A camera head turns on a fixed upright spindle, and this part is the turning sleeve between them. Heights are from the plate on which the spindle stands.
- The spindle has a 60 mm flange 5 mm high. Above it a rubber V-ring fills the space from 5 to 11 mm.
- Two ball bearings, 25 x 37 x 7 mm, sit on the spindle from 13 to 20 mm and from 30 to 37 mm. Two spacers 10 mm long hold them apart, one between the outer rings and one between the inner.
- The head's base plate rests on top at 37 mm. It has a 33 mm centre hole and four holes for M4 on a 50 mm circle.
- The head's housing leaves a 66 mm hole round this part.
- A 4 mm pin in the flange, 24 mm from the axis, rises to 9 mm. The turn must end against it, about 170 degrees each way.
- An 80 N side pull acts at 141 mm. Drips and damp. Fifty a year.

Both bearings must share one axis, so their 37 mm seat is a single straight bore, turned to H7 in the same chucking as the outside. It is open at the top. The lower bearing lands on a 2 mm lip with a 33 mm hole, and the head's base plate shuts the upper one in. The bearings' centres are 17 mm apart: 80 N at 116 mm above their middle puts about 590 N on the upper one, which this size carries.

Against water, a skirt hangs down round the spindle's flange, 61 mm inside, to 1 mm above the plate. The V-ring runs on the flat face at 11 mm inside it. The outside is 65 mm, half a millimetre clear of the housing all round.

Four M4 threads, 10 mm deep, sit in the thick wall. A 4 mm hole from below takes a stop pin opposite the flange's. Two such pins at 24 mm radius meet at 170.4 degrees. The material is 6061 aluminium, anodised black.

The part in FreeCAD (millimetres):

```python
"""Neck."""

import math
import FreeCAD as App
import Part
from FreeCAD import Vector

SLIM_BEARING = (25, 37, 7)
SLIM_LIP = 33
NECK_D = 65
NECK_GAP = 1
HEAD_Z = 34
HEAD_WALL = 3
NECK_TOP = HEAD_Z + HEAD_WALL
SPINDLE_FLANGE = (60, 5)
SEAL_Z, PAN_BEARING_Z, NECK_PCD = 11, 13, 50  # V-ring VA 28, 7.5 high and fitted at 6
STOP_PIN, STOP_R, STOP_Z = (4, 12), 24, (-3, 5.5)  # one pin in the spindle's flange, one under the neck; they meet at 170.4 degrees
PITCH = {2.5: 0.45, 3: 0.5, 4: 0.7, 5: 0.8, 6: 1, 8: 1.25, 10: 1.5}
TAP_DRILL = {2.5: 2.05, 3: 2.5, 4: 3.3, 5: 4.2, 6: 5, 8: 6.8, 10: 8.5}
UP = Vector(0, 0, 1)
DOWN = Vector(0, 0, -1)


def sin(a):
    return math.sin(math.radians(a))


def cos(a):
    return math.cos(math.radians(a))


def ring_of(circle, count, start=45):
    return [(circle / 2 * cos(start + 360 * k / count), circle / 2 * sin(start + 360 * k / count)) for k in range(count)]


def turned(*outline):
    """A revolved body from (diameter, z) corners."""
    points = [Vector(d / 2, 0, z) for d, z in outline]
    section = Part.Face(Part.makePolygon(points + points[:1]))
    return section.revolve(Vector(0, 0, 0), UP, 360)


def drilled(at, along, d, depth):
    return Part.makeCylinder(d / 2, depth, Vector(*at), along)


def tapped(at, along, size, depth):
    core = drilled(at, along, TAP_DRILL[size], round(depth + 3 * PITCH[size], 1))
    return core.fuse(drilled(at, along, size, depth))


NECK_SEAT = [(SLIM_BEARING[1] + 1, NECK_TOP), (SLIM_BEARING[1], NECK_TOP - 0.5), (SLIM_BEARING[1], PAN_BEARING_Z), (SLIM_LIP, PAN_BEARING_Z), (SLIM_LIP, SEAL_Z)]
NECK_SKIRT = SPINDLE_FLANGE[0] + 1
NECK_HOLES = [tapped((x, y, NECK_TOP), DOWN, 4, 10) for x, y in ring_of(NECK_PCD, 4)] + [drilled((0, -STOP_R, SEAL_Z), UP, STOP_PIN[0], STOP_Z[1] + STOP_PIN[1] - SEAL_Z + 1.5)]


def make_neck():
    neck = turned(*NECK_SEAT, (NECK_SKIRT, SEAL_Z), (NECK_SKIRT, NECK_GAP), (NECK_D, NECK_GAP), (NECK_D, NECK_TOP - 0.5), (NECK_D - 1, NECK_TOP))
    for hole in NECK_HOLES:
        neck = neck.cut(hole)
    return neck.removeSplitter()


result = make_neck()
Part.show(result)
```
